A 20 mm cable conduit leaves the roof of a robot's cable box and swings with the arm. Your part holds its fitting on the roof.

Take the conduit's axis as origin, y to the rear. The roof has a 34 mm round opening on that axis and four M4 threads at x ±32, y -12 and +26. Roof: x ±53, y -24 to +45, with its front and side edges rounded to 4 mm. The fitting is polyamide and has an M32 x 1.5 thread, 10 mm long, under a hexagon of 36 mm across flats. Nothing wider than the opening can sit beneath the roof's surface.

Allow a sideways pull of 50 N at 140 mm above the roof, in any direction, millions of times. The fitting must not work loose. We build 2,000 robots a year with one each.

A nut for an M32 thread is wider than the 34 mm opening, so the plate has to be the nut. It is 4 mm steel, S235, laser cut and then tapped M32 x 1.5: 2.7 turns on a large diameter. The fitting's remaining 6 mm of thread hang free in the opening, with 1 mm of room all round.

The pull makes 50 x 0.14 = 7 N m. Across the shorter screw spacing of 38 mm that is 184 N on two M4 screws, which is little. But nothing in the plate's shape keeps the fitting or the screws from working loose under millions of pulls, and tightening alone won't hold the fitting, because polyamide creeps. So the fitting's thread and the four screws are set with medium threadlocker, of a kind that its maker allows on polyamide. It hardens only against bare metal, and the fitting has none, so the plate's M32 thread is masked when the plate is painted.

The outline is 80 x 56 mm with 8 mm corners. It leaves 8 mm from the screw centres to the side edges and 9 mm to the front and rear edges, and it stays within the roof's outline. Its front 1 mm lies over the roof's rounded edge, which does no harm. The four screw holes are 4.5 mm. The plate is turned onto the fitting before it is screwed down, so the cables inside aren't twisted.

CAD program (FreeCAD, mm):

```python
"""Conduit plate.

The origin is on the robot's shoulder axis at floor level: the conduit's axis stands at y = 108, the roof at z = 218.
"""

import FreeCAD as App
import Part
from FreeCAD import Vector

CLEAR = {3: 3.4, 4: 4.5, 5: 5.5, 8: 9}
BOX_TOP = 218
PLATE_T = 4
CONDUIT_Y = 108
CONDUIT_PLATE, CONDUIT_PLATE_Y, CONDUIT_SCREWS = (80, 56), 115, (64, 38)
GLAND_THREAD = 32


def corners_of(size, centre=(0, 0)):
    return [(centre[0] + i * size[0] / 2, centre[1] + j * size[1] / 2) for i, j in ((1, 1), (-1, 1), (-1, -1), (1, -1))]


def bore(points, d, z, depth):
    return [Part.makeCylinder(d / 2, depth, Vector(x, y, z - depth)) for x, y in points]


def slab(z, size, radius, thickness, centre=(0, 0)):
    corner = Vector(centre[0] - size[0] / 2, centre[1] - size[1] / 2, z)
    box = Part.makeBox(size[0], size[1], thickness, corner)
    upright = [e for e in box.Edges if e.BoundBox.ZLength > thickness / 2]
    return box.makeFillet(radius, upright)


CONDUIT_HOLES = corners_of(CONDUIT_SCREWS, (0, CONDUIT_PLATE_Y))

plate = slab(BOX_TOP, CONDUIT_PLATE, 8, PLATE_T, (0, CONDUIT_PLATE_Y))
plate = plate.cut(bore(CONDUIT_HOLES, CLEAR[4], BOX_TOP + PLATE_T, PLATE_T))
plate = plate.cut(bore([(0, CONDUIT_Y)], GLAND_THREAD, BOX_TOP + PLATE_T, PLATE_T))  # tapped M32 x 1.5, and kept free of paint for the threadlocker

result = plate
Part.show(result)
```
